Turning clockwise seen from above, this propeller must lift 20 N at 8,400 rpm for no more than 0.35 N m, on a quadcopter whose nearest rotor of the same size is 382 mm away and must be cleared by 40 mm. It sits on a flat 20 mm seat with twelve shallow radial grooves, round a 5.97 mm spigot that rises 11 mm and goes on as an M5 thread to 24 mm; a washer and locking nut, 7.2 mm high together, clamp it from above. It is flown outdoors in dry weather, and 400 are needed a year.

A twisted blade that thins to about 1 mm, and must come out alike every time for balance, is a moulding job. Glass-filled nylon, PA6-GF30, gives stiffness and some toughness.

The diameter is 330 mm, which leaves 52 mm to the next disc. The pitch is 152 mm, but inside 53 mm radius the slope is held to 0.46. Seen from above, the blade is widest, 27.6 mm, at 66 mm radius. Its thickness, measured along the axis, falls from 6.8 mm at the hub to 5 mm at 20 mm radius and 1.1 mm at the tip. Each blade lifts 10 N. Taken 105 mm out from the hub's edge, over roughly 48 mm³, that bends it with about 22 MPa. At 8,400 rpm the blade's own 10 g, centred 68 mm from the axis, pull with about 525 N, which over some 69 mm² adds 8 MPa. The corner where the blade meets the hub can double these 30 MPa to 60. Moist PA6-GF30 breaks at about 110 MPa, so the root bears that with a factor of just under two. This is why the root swells: at 4.4 mm it would have 59 MPa, which the corner could double to 118, and even a radius of 1.5 mm would leave about 77. The program draws that corner sharp, and a truly sharp one could do worse, so the mould's edges round the root must be eased to 0.5 mm. So thick a root cools slowly and could hide a void, so the first mouldings are to be sawn open there. Lift and torque still have to be measured.

The hub is 13 mm high, 2 mm more than the spigot, so the nut clamps plastic and does not bottom on the shoulder. The nut then ends at 20.2 mm, within the thread. Six cores from below thin the hub's walls to between about 1.6 and 3 mm, and 1 degree of draft lets it leave the mould.

The part in CadQuery (millimetres):

```python
"""Propeller CW."""

import math
import cadquery as cq

PROP_BORE = 6
HUB_D, HUB_H, HUB_DRAFT, BLADE_Z = 20, 13, 1, 5.5
HUB_CORES, HUB_CORE_D, HUB_CORE_R, HUB_CORE_DEEP = 6, 3.6, 6.5, 10
PITCH, STEEPEST, EDGE_LAND = 152, 0.46, 0.95
# radius, leading edge, trailing edge, thickness; the root swells because the corner at the hub can double its stress (drawn sharp here: the mould's edge there must be eased to 0.5)
BLADE = [(7, 6.5, 6.5, 7.4), (10, 7, 7, 6.8), (20, 8.5, 8.8, 5), (35, 11, 12.7, 4), (50, 12.4, 15, 3.5), (66, 12.8, 14.8, 3), (83, 12.6, 13.4, 2.6), (99, 12, 11.6, 2.2),
         (116, 11.2, 9.7, 1.9), (132, 10, 7.7, 1.6), (146, 8.6, 5.7, 1.4), (157, 7.3, 4.3, 1.3), (162.5, 6, 3.2, 1.2), (165, 3.6, 1.4, 1.1)]


def blade_slope(radius):
    return min(PITCH / (2 * math.pi * radius), STEEPEST)


def aerofoil(radius, lead, trail, thick, sense):
    """The blade's section at that radius on +x; it leads toward +y if sense is 1."""
    chord, rise = lead + trail, (thick - EDGE_LAND) / 0.75
    land = EDGE_LAND / 2
    top, bottom = land + 0.85 * rise, -land - 0.15 * rise

    def point(back, up):
        along = lead - back * chord
        return (sense * along, BLADE_Z + along * blade_slope(radius) + up)

    return (
        cq.Workplane("YZ", origin=(radius, 0, 0))
        .moveTo(*point(0, land))
        .bezier([point(0.08, top), point(0.5, top), point(1, land)], includeCurrent=True)
        .lineTo(*point(1, -land))
        .bezier([point(0.5, bottom), point(0.08, bottom), point(0, -land)], includeCurrent=True)
        .close()
        .val()
    )


def hub_cores():
    """The cores that keep the hub's walls even."""
    taper = HUB_CORE_DEEP * math.tan(math.radians(HUB_DRAFT))
    pin = cq.Solid.makeCone(HUB_CORE_D / 2, HUB_CORE_D / 2 - taper, HUB_CORE_DEEP)
    return (
        cq.Workplane("XY")
        .polarArray(HUB_CORE_R, 0, 360, HUB_CORES)
        .eachpoint(lambda loc: pin.moved(loc))
    )


sense = -1
holed = True

lean = math.tan(math.radians(HUB_DRAFT))
blade = cq.Workplane(obj=cq.Solid.makeLoft([aerofoil(*row, sense) for row in BLADE]))
hub = (
    cq.Workplane("YZ")
    .polyline([(0, 0), (HUB_D / 2 - BLADE_Z * lean, 0), (HUB_D / 2, BLADE_Z), (HUB_D / 2 - (HUB_H - BLADE_Z) * lean, HUB_H), (0, HUB_H)])
    .close()
    .revolve(360, (0, 0, 0), (0, 1, 0))
    .faces(">Z")
    .edges()
    .fillet(0.8)
)
prop = hub.union(blade).union(blade.rotate((0, 0, 0), (0, 0, 1), 180))
if holed:
    prop = prop.cut(hub_cores())
    prop = prop.cut(cq.Workplane("XY").circle(PROP_BORE / 2).extrude(HUB_H))

result = prop
```
